Inside an infrared burner, a ceramic tile of 147 x 437 x 13 mm and 0.9 kg needs a support under its rim. The burner's body is a steel box, 147 x 437 mm inside, and the tile's upper face is level with the box's top. The tile's ports begin 8.5 mm in from its edges, and gas mixture must reach them from below. A mixing tube runs lengthwise underneath, its top 28 mm below the tile's upper face. Production takes 2,400 a year, two for each griddle.

What carries the tile must not cover its ports, so the support is a flat frame that goes only a little way in from the walls. Its windows start 6.5 mm from the box's sides, 2 mm short of the first ports.

I cut it by laser from 1.5 mm 304, the same kind of sheet as a welded burner box, and weld it in 13 mm below the top. Outside it measures 146.6 x 436.6 mm, which leaves 0.2 mm all round to slide it down. It ends 13.5 mm above the mixing tube, so the mixture can spread over the tube.

Two cross bars, 5 mm wide, divide the opening into three windows of 134 x 138 mm. They tie the long, narrow sides together, so the frame keeps its shape until it is welded. They shade only 10 mm of a length of 424.

The model, in CadQuery:

```python
"""Main ledge."""

import cadquery as cq

T = 1.5
WELD_GAP = 0.2
MAIN = (150, 440, 80, 42, 260, 49)
TILE = 13
TILE_LAP = 8

size = MAIN
windows = 3

x, y, bar = size[0] / 2, size[1] / 2, 5
pitch = (2 * (y - TILE_LAP) + bar) / windows

ledge = (
    cq.Workplane("XY", origin=(0, 0, -TILE - T))
    .rect(2 * (x - T - WELD_GAP), 2 * (y - T - WELD_GAP))
    .extrude(T)
    .edges("|Z")
    .fillet(1)
)
openings = (
    cq.Workplane("XY", origin=(0, 0, -TILE - T))
    .rarray(1, pitch, 1, windows)
    .rect(2 * (x - TILE_LAP), pitch - bar)
    .extrude(T)
    .edges("|Z")
    .fillet(2)
)

result = ledge.cut(openings)
```
